Under a pump's boiler hangs a heater plate, 310 mm across, that runs at 300 C. We want its 2,600 W to go up into the oil and not down to the floor. Design the insulation beneath it.

It lies loose on a steel plate; heights are from that plate's top face. A round skirt, 401 mm inside, surrounds it. Six M8 studs pass through on a 210 mm circle, evenly spaced. Each carries two nuts, 13 mm across flats, from height 0 to 13.6, with 24 mm washers and springs above them. The heater's underside is at 16.6.

Air at normal pressure, no water, no load but its own weight. It comes out whenever the heater is changed. 120 a year.

At 300 C foams and glass wool with binder are out. Ceramic fibre board stands the heat, carries itself and cuts cleanly, so this is a flat laser-cut disc. Order it in alkaline earth silicate fibre, which also stands 300 C: the common aluminosilicate fibre is classed as a carcinogen when inhaled, and the board sheds dust each time the heater is changed. Even so, wear a dust mask to handle it, and extract the fumes and dust when it is cut.

The nuts and springs set the thickness. At 12 mm the board stays 1.6 mm below the springs and 4.6 mm below the heater, so it can't hold the heater off its seat.

With a conductivity of about 0.08 W/mK and air below, roughly 135 W gets through, 5% of the heater's power. The steel plate still reaches about 135 C, so it is no surface to touch.

The disc is 396 mm across, which leaves 2.5 mm all round in the skirt for a brittle edge. The six holes are 18 mm, because they must pass the nuts and not just the studs: a 13 mm nut is 15 mm across its corners.

The model, in OpenSCAD:

```openscad
// Insulation board.

$fn = 360;

STUD_R = 105;
STUD_ANGLES = [30:60:330];
BOARD_D = 396;
BOARD_T = 12;
BOARD_HOLE = 18;
eps = 0.01;

module insulation_board(d, t, hole) {
    difference() {
        cylinder(d = d, h = t);
        for (a = STUD_ANGLES)
            rotate([0, 0, a])
                translate([STUD_R, 0, -eps])
                    cylinder(d = hole, h = t + 2 * eps);
    }
}

insulation_board(BOARD_D, BOARD_T, BOARD_HOLE);
```
